Your part turns through 132 degrees to move a drone's leg up and down. Datum: the crank's axis, with y = 0 midway between two side plates. At the servo's end it runs in a 20 mm bush from y = 19.6 to 29.6 mm, and the servo's 20 mm disc meets it at y = 30.1 with two M3 screws, 7 mm either side of the axis, square to the crank. At the other end is a 5 mm plain bush, from y = -24.6 to -29.6. Two links straddle the crank, 29.6 mm apart inside, on a 4 mm pin 26 mm from the axis. With the leg down it rests on a 6 mm post, whose axis lies 14 mm along the crank and 8.5 mm to one side of its middle line. A hard landing sends 1,150 N through the links and 180 N into the post. The servo gives 1.1 N m, 3.2 stalled, and should carry torque only. 100 a year.

The servo must see no side load, so the crank gets a bearing at each end. At the servo's side a 19.97 mm journal passes right through the bush and takes the disc on its end face. An 8 mm bore hollows it and leaves 1.5 mm beside the M3 threads.

The far bearing is only 5 mm, and about half the landing load, 550 N, goes there. I press in a steel dowel, which wears better in the bush than aluminium would. A 10 mm stub supports it to within 0.1 mm of the bush.

Between them is an arm 11 mm thick and 29 mm wide, with 0.3 mm to each link. The link pin's bearing stress is 1,150 / (4 x 29) = 10 MPa. It is milled from 6061, with both pivots reamed in one set-up so that they stay parallel.

The part in build123d (millimetres):

```python
"""Leg crank. x runs to the link pin; z is the brief's y, toward the servo."""

import math
from build123d import *

PITCH = {2.5: 0.45, 3: 0.5, 4: 0.7, 5: 0.8, 10: 1, 16: 1.5, 21: 1.814}
PIN_D = 5
GEAR_GAP, SIDE_T = 51.2, 4
KNUCKLE_W = 29
CRANK_L = 26
CRANK_R = 5.5
HORN_D = 20
HORN_SEAT = 7
HORN_SCREWS = [(0, -7), (0, 7)]
CRANK_STUB = 10
CRANK_BORE = 8
LINK_PIN_D = 4
SERVO_EAR_T = 2.5
SERVO_OFF = 15
HORN_FACE = 17
X = Vector(1, 0, 0)
Z = Vector(0, 0, 1)
UP, DOWN = (Align.CENTER, Align.CENTER, Align.MIN), (Align.CENTER, Align.CENTER, Align.MAX)
CUT = Mode.SUBTRACT


def polar(radius, angle):
    return radius * math.cos(math.radians(angle)), radius * math.sin(math.radians(angle))


def at(point, way=Z, across=None):
    """A place whose z looks along way."""
    return Location(Plane(point, x_dir=across, z_dir=way))


def lobes(*circles):
    """The outline that a band takes round circles (x, y, r), listed anticlockwise."""
    ways = [math.degrees(math.atan2(b[1] - a[1], b[0] - a[0]) - math.acos((a[2] - b[2]) / math.dist(a[:2], b[:2]))) for a, b in zip(circles, [*circles[1:], circles[0]])]
    edges = []
    for k, circle in enumerate(circles):
        rim = lambda c, angle: Vector(c[0], c[1]) + Vector(*polar(c[2], angle))
        before, after = ways[k - 1], ways[k - 1] + (ways[k] - ways[k - 1]) % 360
        edges.append(Edge.make_three_point_arc(rim(circle, before), rim(circle, (before + after) / 2), rim(circle, after)))
        edges.append(Edge.make_line(rim(circle, after), rim(circles[(k + 1) % len(circles)], after)))
    return Face(Wire(edges))


def slab(sketch, start, end, plane=Plane.XY, mode=Mode.ADD):
    """Extrudes a sketch from start to end along the plane's normal."""
    extrude(plane.offset(start) * sketch, end - start, dir=plane.z_dir, mode=mode)


def boss(places, d, height):
    with Locations(*places):
        Cylinder(d / 2, height, align=UP)


def bore(places, d, depth):
    with Locations(*places):
        Cylinder(d / 2, depth, align=DOWN, mode=CUT)


def tapped(places, d, depth):
    """Blind threads, drilled three pitches deeper."""
    bore(places, d, depth)
    bore(places, d - PITCH[d], depth + 3 * PITCH[d])


def on(points, z, way=Z):
    """Places at the points of a plan, at height z."""
    return [at((x, y, z), way, X) for x, y in points]


GEAR_OUT = GEAR_GAP / 2 + SIDE_T
SERVO_Y = GEAR_OUT + SERVO_OFF + SERVO_EAR_T
CRANK_END = SERVO_Y - HORN_FACE

half = KNUCKLE_W / 2
with BuildPart() as crank:
    slab(lobes((0, 0, CRANK_R), (CRANK_L, 0, CRANK_R)), -half, half)
    boss(on([(0, 0)], half - HORN_SEAT), HORN_D + 1, HORN_SEAT)
    boss(on([(0, 0)], half), HORN_D - 0.03, CRANK_END - half)
    boss(on([(0, 0)], -half - CRANK_STUB), 2 * CRANK_R - 1, CRANK_STUB)
    bore(on([(CRANK_L, 0)], half), LINK_PIN_D, KNUCKLE_W)
    bore(on([(0, 0)], half), PIN_D - 0.03, KNUCKLE_W + CRANK_STUB)
    bore(on([(0, 0)], CRANK_END), CRANK_BORE, CRANK_END - half + HORN_SEAT)
    tapped(on(HORN_SCREWS, CRANK_END), 3, 4.3)

result = crank.part
```
